In a miniature ball nut, this piece lifts the balls out of the track after one turn and leads them back over the screw's crest to where they began. Taken from the screw's axis, the crest is at 2.9 mm and the ball centres run at 3 mm; balls are 1.2 mm and the lead is 2 mm, right-handed.

The nut has a slot 5 mm long with its flat floor 4.65 mm from the axis, and in that floor a window 4 mm along the nut by 4.6 mm across, with 0.9 mm corners. Nothing may stand out of the nut's 12 mm outside, which slides into a close bore. The screw turns at up to 1,825 rpm in grease. Two go in each nut, 4,000 a year.

The balls only roll through here and carry no thrust, so free-cutting brass is hard enough, and it mills cleanly at this size. Back and saddle are turned on the bar's end, and plug and channel are milled before parting off.

The channel is an S over 84 degrees, 0.65 mm in radius for a 0.6 mm ball. It lifts the ball centres by 0.6 mm to 3.6 mm, so the balls pass 0.1 mm above the crest. The saddle is bored 5.9 mm. Its lips then reach 0.05 mm below the balls' centres, which scoops them out of the track, and still clear the crest by 0.05 mm.

Plug and head are 0.04 mm smaller than window and slot, for bonding. The back is turned to 11.8 mm and lies 0.1 mm under the nut's skin, which takes up the glue line and the scatter of the milled seat.

CAD program (CadQuery, mm):

```python
"""Return insert."""

import math
import cadquery as cq

EDGE = 0.2
LEAD = 2
BALL_PCD = 6
NUT_D = 12
NUT_L = 13
INSERT_L, INSERT_SEAT = 5, 4.65  # head: length along the nut, and its flat seat from the axis
WINDOW_W, WINDOW_L, WINDOW_R, INSERT_PLAY = 4.6, 4, 0.9, 0.04
INSERT_BACK_D = NUT_D - 0.2  # the bonded inserts stay inside the nut's ground 12 g6, which fits the slide's bore
INSERT_BORE = 5.9  # its lips reach below the balls' centres, and so scoop them out of the track
RETURN_ARC, RETURN_LIFT, RETURN_R = 84, 0.6, 0.65  # S channel over the crest


def polar(radius, degrees):
    return radius * math.cos(math.radians(degrees)), radius * math.sin(math.radians(degrees))


def ball_path(degrees):
    """The balls' centre line about the middle of an insert: one turn of the helix, and the S that leads over the crest back to its start."""
    degrees = (degrees + 180) % 360 - 180
    t = min(max(degrees / RETURN_ARC + 0.5, 0), 1)
    back = t ** 3 * (6 * t * t - 15 * t + 10)
    radius = BALL_PCD / 2 + RETURN_LIFT * abs(math.sin(math.pi * t)) ** 1.5
    return cq.Vector(*polar(radius, degrees), LEAD * (0.5 + degrees / 360 - back))


def channel_section(degrees):
    """The return channel's U, square to the balls' path and open toward the screw."""
    at = ball_path(degrees)
    along = (ball_path(degrees + 0.5) - ball_path(degrees - 0.5)).normalized()
    outward = cq.Vector(*polar(1, degrees), 0)
    plane = cq.Plane(origin=at, xDir=outward - along * outward.dot(along), normal=along)
    return (
        cq.Workplane(plane)
        .moveTo(0, -RETURN_R)
        .threePointArc((RETURN_R, 0), (0, RETURN_R))
        .lineTo(-RETURN_R - EDGE, RETURN_R)
        .lineTo(-RETURN_R - EDGE, -RETURN_R)
        .close()
        .val()
    )


def make_insert():
    """Built about the screw's axis, on +x."""
    head = (
        cq.Workplane("YZ", origin=(INSERT_SEAT, 0, 0))
        .rect(NUT_D, INSERT_L - INSERT_PLAY)
        .extrude(NUT_D / 2)
    )
    plug = (
        cq.Workplane("YZ")
        .rect(WINDOW_W - INSERT_PLAY, WINDOW_L - INSERT_PLAY)
        .extrude(INSERT_SEAT)
        .edges("|X")
        .fillet(WINDOW_R)
    )
    # the cylinders' seams lie on -x, clear of the insert
    back = cq.Workplane("XY").cylinder(NUT_L, INSERT_BACK_D / 2).rotate((0, 0, 0), (0, 0, 1), 180)
    bore = cq.Workplane("XY").cylinder(NUT_L, INSERT_BORE / 2).rotate((0, 0, 0), (0, 0, 1), 180)
    channel = cq.Solid.makeLoft([channel_section(a) for a in range(-63, 64, 7)])
    return head.union(plug).intersect(back).cut(bore).cut(cq.Workplane(obj=channel))


result = make_insert()
```
